- Shuts a small hinged clip so that its wheels pinch a soft lead.
- Datum: the hinge axis.
- Hinge pin: 1.5 mm, inside the spring.
- Room round the pin: 3.1 mm across, 4 mm tall. A slot in each jaw takes one end, out to 3.3 mm from the axis.
- Wheels: 6.6 mm from the axis; they need 1.3 N after friction and play.
- The clip opens 24° by a finger 6.3 mm behind the axis, with at most 3 N.
- Single use, wet, sterilised with ethylene oxide.
- 1,500 a year.

The wheels need 1.3 N × 6.6 mm = 8.6 N mm, and the finger allows 3 × 6.3 = 19 N mm with the clip open. A soft torsion spring with a large preload fits between the two.

Wire of 0.5 mm on a 2.2 mm mean diameter leaves 0.2 mm round the pin in total and 0.4 mm in the pocket. About 6.4 turns at 0.53 mm pitch stand 3.9 mm tall, which fills the room. With its legs the spring gives about 12 N mm per radian. Wound 52° it holds 11 N mm shut, which leaves 2.4 N mm for friction and play. Opening adds 24° and brings it to 16 N mm, or 2.5 N at the finger.

Each leg is straight and 3 mm long. The program draws the spring as fitted, with the clip shut and the legs 24° apart. It must be made with them 52° further apart, at 76°, or it holds nothing shut. Stainless 301 wire stands the wet, and leg, coils and leg are formed in one run.

The part in CadQuery (millimetres):

```python
"""Clip spring, as fitted with the clip shut: wound 52°. Free, its legs stand 76° apart, not 24° as drawn."""

import cadquery as cq

CLIP_OPEN = 24
SPRING_WIRE = 0.5
SPRING_R = 1.1
SPRING_PITCH = 0.53
SPRING_LEG = 3
SPRING_WRAP = 6 * 360 + 180 - CLIP_OPEN


def spring_coil():
    """The torsion spring's coil about Z, the hinge axis, from one jaw's leg up to the other's."""
    helix = cq.Wire.makeHelix(SPRING_PITCH, SPRING_PITCH * SPRING_WRAP / 360, SPRING_R, lefthand=True)
    return helix.moved(cq.Location(cq.Vector(0, 0, 0), cq.Vector(0, 0, 1), -90 - CLIP_OPEN))


def spring_tips():
    coil = spring_coil()
    flat = [cq.Vector(t.x, t.y, 0).normalized() for t in (coil.tangentAt(0), coil.tangentAt(1))]
    return coil.positionAt(0) - flat[0] * SPRING_LEG, coil.positionAt(1) + flat[1] * SPRING_LEG


coil, tips = spring_coil(), spring_tips()
roots = coil.positionAt(0), coil.positionAt(1)
spring = (
    cq.Workplane(cq.Plane(origin=roots[0], xDir=cq.Vector(roots[0].x, roots[0].y, 0), normal=coil.tangentAt(0)))
    .circle(SPRING_WIRE / 2)
    .sweep(cq.Workplane(obj=coil), isFrenet=True)
)
for root, tip in zip(roots, tips):
    end = spring.faces("%PLANE").faces(cq.selectors.NearestToPointSelector(root.toTuple())).val()
    spring = spring.union(cq.Workplane(obj=cq.Solid.extrudeLinear(end, tip - root)))

result = spring
```
